In our robot's wrist, two flat leads (8 × 1.5 mm, 290 mm of each in the coil) coil round a turning spool. Design the fixed housing that contains the coil and holds the leads' two plugs. We need 200 a year.

Datum: the joint axis, on the fork cheek's outer face; x forward, z up, heights outward.

- Spool: hub 36 mm across, up to height 16; flange 82 mm across, at heights 6 to 7.5. It turns ±115°.
- Bearing: 100 mm across, flush with the cheek; its circlip stands 2.6 mm high.
- Plugs: 26 × 12 × 16 mm, lying along x on the cheek at x −80, z ±30. Round leads of 7.5 and 5 mm enter from behind; the flat ones leave forwards. All are centred at height 12.
- Cheek: aluminium, 9 mm thick; the wrist swings behind it.
- Cover: leaves height 19, radius 44.5 round the axis, and, at the plugs, z ±41 back to x −98.

It sits dry under the cover and bears only the leads' pull.

The leads need 230° of free winding. In a round room of 83 mm they make about 1.2 turns lying against the wall and 2 turns tight on the hub. The difference, 0.8 turn, is 288°. The room also clears the spool's flange by 0.5 mm all round, but only while it is centred on the axis.

The load is tiny, but the pockets and channels are intricate, and 200 a year would not pay for a mould. I print it in PA12 powder, with a 2 mm wall round the coil and a 1.5 mm floor on the outside. At 18 mm high it stays 1 mm under the cover.

The pockets and channels open towards the cheek. The plugs drop into pockets with 0.3 mm play a side, and the cheek then shuts them in. A cross channel brings the upper flat lead down to the lower one's entry into the coil.

Only the plug end touches the cheek. Round the axis the rim stops 3.5 mm short, clear of bearing and circlip. Two M4 × 12 screws between the plugs sit on 5 mm of material, so 7 mm enters the cheek and nothing reaches the wrist.

Two dowels centre the case, because the screws can't. These have 0.25 mm of play a side in their 4.5 mm holes and stand 12 mm either side of the middle, so at the axis, 80 mm away, they would let the room swing 0.25 × 80 / 12 = 1.7 mm, and the spool's flange could rub. The case has two holes of 3.1 mm, 6 mm deep from the cheek side, at x −80, z ±19.5. They take 3 × 10 mm dowels set 5 mm deep in the cheek. With 0.05 mm of play a side, these cut the swing to 0.05 × 80 / 19.5 = 0.2 mm, which leaves the flange 0.3 mm.

A printed hole can lie 0.2 mm or more out of place, so the dowel holes are left out of the print and drilled in a jig that centres on the coil room. I ask the fork's designer for two reamed 3 mm holes in the cheek, 5 mm deep, at the same places from the joint axis.

CAD program (build123d, mm):

```python
"""Lead case. Holds the coil of the two flat leads and their plugs, on the fork's cheek about the joint axis.
The origin lies on that axis, 62 mm inside the cheek's outer face, and outward is -Y: a height h above the cheek is at y = -62 - h."""

import math
from build123d import *

O = (0, 0)


def polar(radius, angle, about=O):
    return (about[0] + radius * math.cos(math.radians(angle)), about[1] + radius * math.sin(math.radians(angle)))


def corners(u0, u1, v0, v1):
    return [(u0, v0), (u1, v0), (u1, v1), (u0, v1)]


def oblong(u0, u1, v0, v1, r):
    """The outline of a rectangle with round corners."""
    return [(u, v, r) for u, v in corners(u0 + r, u1 - r, v0 + r, v1 - r)]


CLEAR = {3: 3.4, 4: 4.5, 5: 5.5, 6: 6.6, 8: 9, 10: 11, 12: 13.5}
CHEEK_OUT = 62
WRIST_BEARING = (80, 100, 10)  # 6816: its outer ring finds its own centre in a loose seat, and is set there with a removable retaining compound
COIL_ROOM = 83
COIL_FLOOR = -78.5
CASE = [(0, 0, COIL_ROOM / 2 + 2), (-91, 34, 6), (-91, -34, 6)]
CASE_UNDER = -65.5
CASE_TOP = -80
CASE_FOOT = 5
CASE_SCREWS = [(-80, -12), (-80, 12)]
CASE_DOWELS, DOWEL_HOLE = [(-80, -19.5), (-80, 19.5)], (3.1, 6)  # diameter and depth; left out of the print, and drilled in a jig that centres on the coil room
LEAD_PLUG, LEAD_PLUGS = (26, 12, 16), [(-80, -30), (-80, 30)]  # power and encoder, coded so that neither takes the other's lead: where the round leads end and the flat ones begin
AXES = {"X": (Vector(1, 0, 0), Vector(0, 1, 0), Vector(0, 0, 1)), "Y": (Vector(0, 1, 0), Vector(1, 0, 0), Vector(0, 0, 1)), "Z": (Vector(0, 0, 1), Vector(1, 0, 0), Vector(0, 1, 0))}
CUT = Mode.SUBTRACT


def sign(way):
    return -1 if way[0] == "-" else 1


def toward(way):
    return AXES[way[-1]][0] * sign(way)


def spot(way, level, at=O):
    axis, u, v = AXES[way[-1]]
    return axis * level + u * at[0] + v * at[1]


def seat(way, level, at=O, turn=0):
    """A place on a face, with z out of it and x turned from the face's first axis toward its second."""
    return Location(Plane(origin=spot(way, level, at), x_dir=spot(way, 0, polar(1, turn)), z_dir=toward(way)))


def arcs(circles, inset=0):
    """The arcs of an outline: centre, radius, start angle and sweep."""
    normals = []
    for a, b in zip(circles, circles[1:] + circles[:1]):
        normals.append(math.degrees(math.atan2(b[1] - a[1], b[0] - a[0]) - math.acos((a[2] - b[2]) / math.dist(a[:2], b[:2]))))
    return [(c[:2], c[2] - inset, start, (end - start) % 360 - 360 * (c[2] < 0)) for c, start, end in zip(circles, normals[-1:] + normals[:-1], normals)]


def outline(circles, way="Z", level=0, inset=0):
    """The face inside an outline."""
    if len(circles) == 1:
        return Face(Wire.make_circle(circles[0][2] - inset, Plane(seat(way, level, circles[0]))))
    points = [[spot(way, level, polar(r, start + sweep * k / 2, centre)) for k in range(3)] for centre, r, start, sweep in arcs(circles, inset)]
    return Face(Wire([e for p, q in zip(points, points[1:] + points[:1]) for e in (Edge.make_three_point_arc(*p), Edge.make_line(p[2], q[0]))]))


def rounded_line(points, radii):
    """Edges through the points, with the corners rounded."""
    edges, last = [], points[0]
    for before, p, after, r in zip(points, points[1:], points[2:], radii[1:]):
        a, b = (before - p).normalized(), (after - p).normalized()
        half = math.radians(a.get_angle(b)) / 2
        start, end = p + a * (r / math.tan(half)), p + b * (r / math.tan(half))
        edges.append(Edge.make_line(last, start))
        if r:
            edges.append(Edge.make_three_point_arc(start, p + (a + b).normalized() * (r / math.sin(half) - r), end))
        last = end
    return edges + [Edge.make_line(last, points[-1])]


def rod(way, at, *rows):
    """A solid of revolution through rows (level, radius, corner radius)."""
    rows = [(rows[0][0], 0), *[r for r in rows if r[1]], (rows[-1][0], 0)]
    points = [spot(way, row[0], (at[0] + row[1], at[1])) for row in rows]
    edges = rounded_line(points, [row[2] if len(row) > 2 else 0 for row in rows]) + [Edge.make_line(points[-1], points[0])]
    return Solid.revolve(Face(Wire(edges)), 360, Axis(spot(way, 0, at), toward(way)))


def slab(way, circles, *rows):
    """An outline extruded with draft, steps and round edges, through rows (level, inset, corner radius)."""
    ends = [(row[0], row[1] + row[2] + 1) if len(row) > 2 else None for row in (rows[0], rows[-1])]
    rows = [row for row in (ends[0], *rows, ends[1]) if row]
    radii, (_, u, v), sides = [row[2] if len(row) > 2 else 0 for row in rows], AXES[way[-1]], arcs(circles)
    faces = [outline(circles, way, *row[:2]) for row in (rows[0], rows[-1])]
    for (centre, r, start, sweep), after in zip(sides, sides[1:] + sides[:1]):
        first, last = [rounded_line([spot(way, row[0], polar(r - row[1], angle, centre)) for row in rows], radii) for angle in (start, start + sweep)]
        faces += [Face.revolve(e, abs(sweep), Axis(spot(way, 0, centre), u.cross(v) * sweep)) for e in first]
        faces += [Face.extrude(e, spot(way, 0, polar(after[1], after[2], after[0])) - spot(way, 0, polar(r, start + sweep, centre))) for e in last]
    return Solid(Shell(faces)).clean()


def prism(way, circles, a, b, inset=0):
    return Solid.extrude(outline(circles, way, a, inset), spot(way, b - a))


(long, wide, _), (x, z), play = LEAD_PLUG, LEAD_PLUGS[1], 0.3
with BuildPart() as case:
    add(slab("Y", CASE, (CASE_TOP, 0, 1), (-CHEEK_OUT, 0)))
    add(prism("Y", oblong(-WRIST_BEARING[1] / 2 - 2, 60, -60, 60, 2), CASE_UNDER, 1 - CHEEK_OUT), mode=CUT)  # clear of the bearing and its circlip
    rooms = [[(*O, COIL_ROOM / 2)], oblong(x + long / 2 + 2, -54, -z - 4, z + 4, 3), oblong(-60, -20, -z - 3, 3 - z, 1)]
    for u, v in LEAD_PLUGS:
        rooms += [oblong(u - long / 2 - play, u + long / 2 + play, v - wide / 2 - play, v + wide / 2 + play, 0.5), oblong(u - long, u + long / 2 + 8, v - 3.9, v + 3.9, 1)]
    add([prism("Y", room, COIL_FLOOR, 1 - CHEEK_OUT) for room in rooms], mode=CUT)
    add([rod("Y", p, (CASE_TOP - 1, 4), (-CHEEK_OUT - CASE_FOOT, 4), (-CHEEK_OUT - CASE_FOOT, CLEAR[4] / 2), (1 - CHEEK_OUT, CLEAR[4] / 2)) for p in CASE_SCREWS], mode=CUT)
    add([rod("Y", p, (-CHEEK_OUT - DOWEL_HOLE[1], DOWEL_HOLE[0] / 2), (1 - CHEEK_OUT, DOWEL_HOLE[0] / 2)) for p in CASE_DOWELS], mode=CUT)

result = case.part
```
